The robot's forearm has a long opening on top through which fitters reach the wrist motors' plugs. Design its cover.

Origin at the opening's centre, x along the arm. The opening is about 327 × 31 mm, in a flat land just under 362 × 60 mm that the cover must not overhang. Twelve M4 threads stand at x = ±34, ±102 and ±170 mm, y = ±22.5 mm. A foam gasket between is held at 1 mm by rings at the screws. A plug block of 45 g hangs from the cover by two M4 screws at x = 36 and 82 mm, y = 0.

The elbow motor lifts every gram here, half a metre from its axis. Spatter lands on the cover, and it must be earthed to the casting. One per robot, 1,500 a year.

Mass decides the material. At 360 × 59 × 2 mm the cover weighs about 115 g in 5052 aluminium, against 330 g in steel, and it carries only a small plug block.

The size leaves about 1 mm of land showing at each end, so no edge stands out to catch a hand or a cable. The corners are 8 mm. Twelve 4.5 mm holes follow the threads at 68 mm pitch, and two more on the centreline take the plug block, which therefore lifts out with the cover.

The sheet is flat, so laser cutting gives outline and holes in one go. Its edges are broken on the mill and it is painted. Paint insulates, so one screw gets a toothed washer that cuts through to the metal and earths the cover.

CAD program (CadQuery, mm):

```python
"""Neck cover."""

import cadquery as cq


def grid(firsts, seconds):
    return [(a, b) for a in firsts for b in seconds]


def either(middle, half):
    return middle - half, middle + half


CLEAR = {3: 3.4, 4: 4.5, 5: 5.5, 6: 6.6, 8: 9, 10: 11, 16: 18, 20: 21}
LID_T = 2
RIDGE = (364, 62)
RIDGE_X = 516
NECK_COVER_SCREWS = grid(range(346, 687, 68), either(0, 22.5))
WRIST_PLUG_SCREWS = grid((552, 598), [0])


def around(centres, offsets):
    return [(x + a, y + b) for x, y in centres for a, b in offsets]


cover = (
    cq.Workplane("XY")
    .rect(RIDGE[0] - 4, RIDGE[1] - 3)
    .extrude(LID_T)
    .edges("|Z")
    .fillet(8)
    .faces(">Z")
    .workplane()
    .pushPoints(around([(-RIDGE_X, 0)], NECK_COVER_SCREWS + WRIST_PLUG_SCREWS))
    .hole(CLEAR[4])
)

result = cover
```
